Where a drone's leg meets its landing skid, this part joins the two tubes, both 20 mm in diameter with 1 mm walls and square to each other. Taking the crossing of their axes as datum, the leg leans 21.5° from upright and its cut end is 13.2 mm up along it, the skid runs straight through and has a 3.4 mm hole across it at right angles to the leg, a foam sleeve begins 18 mm to one side along the skid, and the ground is 20 mm below. A hard landing pushes with 500 N along the leg and 200 N across it, on wet grass or concrete; legs must come off for repair, and 200 are needed a year.

Two crossing bores, a slit and ears come out of a powder printer in one piece, and 200 a year don't pay for a mould. PA12 is tough and stands water.

The skid's sleeve is 27 mm across and 30 mm long, which leaves 3 mm to the foam sleeve. Its closed bore is 20.5 mm, to allow for printing, and an M3 bolt through two small bosses stops the skid from sliding or turning.

The leg's sleeve is 26 mm across and holds nearly 29 mm of tube in a 20.2 mm bore. A 1.5 mm slit and a pair of ears let one M3 screw draw it tight, so the leg needs no hole here and comes out when the screw is slackened.

The leg's end stands on a floor about 3 mm thick above the skid. Its 60 mm² ring presses with 500 / 60 = 8 MPa, well within what PA12 takes.

CAD program (FreeCAD, mm):

```python
"""Skid tee."""

import math
import FreeCAD as App
import Part
from FreeCAD import Vector

CLEAR = {3: 3.4, 4: 4.5, 5: 5.5, 6: 6.6}
BASE_Z = 531
SPLAY = 21.5
LEG_D = 20
FOAM_D = 40
LEG_RUN = (BASE_Z - FOAM_D / 2) / math.cos(math.radians(SPLAY))
LEG_FLOOR = 18
TEE_D, TEE_L, TEE_H, TEE_FLOOR, TEE_PINCH = 26, 30, 42, 13, (-16.5, 34)
LEG_L = round(LEG_RUN - LEG_FLOOR - TEE_FLOOR)
PINCH_PLAY, PRINT_PLAY, PINCH_EAR = 0.2, 0.5, 5  # of a slit and of a closed printed bore
X, Y, Z = Vector(1, 0, 0), Vector(0, 1, 0), Vector(0, 0, 1)


def rod(d, start, end):
    run = end - start
    return Part.makeCylinder(d / 2, run.Length, start, run)


def block(xs, ys, zs):
    return Part.makeBox(xs[1] - xs[0], ys[1] - ys[0], zs[1] - zs[0], Vector(xs[0], ys[0], zs[0]))


def lead_in(d, mouth, way, size=0.5):
    return Part.makeCone(d / 2 + size, d / 2, size, mouth, way)


def pinch_collar(body, x, z, low, high, ear_h=12):
    """Ears at x, the leg's bore from low to high, and the slit that the screw at z draws shut."""
    reach = sorted((0, x + math.copysign(4.5, x)))
    body = body.fuse(block(reach, (-PINCH_EAR, PINCH_EAR), (z - ear_h / 2, z + ear_h / 2))).removeSplitter()
    body = body.cut(rod(LEG_D + PINCH_PLAY, Z * low, Z * high))
    body = body.cut(block(reach, (-0.75, 0.75), (max(low, z - 17), high)))
    return body.cut(rod(CLEAR[3], Vector(x, -TEE_D, z), Vector(x, TEE_D, z)))


tee = rod(TEE_D + 1, Y * (-TEE_L / 2), Y * (TEE_L / 2))
tee = tee.fuse(rod(TEE_D, Vector(0, 0, 0), Z * TEE_H))
tee = tee.fuse(rod(9, X * -(TEE_D / 2 + 1), X * (TEE_D / 2 + 1)))
tee = pinch_collar(tee, *TEE_PINCH, LEG_RUN - LEG_FLOOR - LEG_L, TEE_H)
tee = tee.cut(lead_in(LEG_D + PINCH_PLAY, Z * TEE_H, Z * -1))
tee = tee.cut(rod(LEG_D + PRINT_PLAY, Y * -TEE_L, Y * TEE_L))
tee = tee.cut(rod(CLEAR[3], X * -TEE_D, X * TEE_D))

result = tee.removeSplitter()
Part.show(result)
```
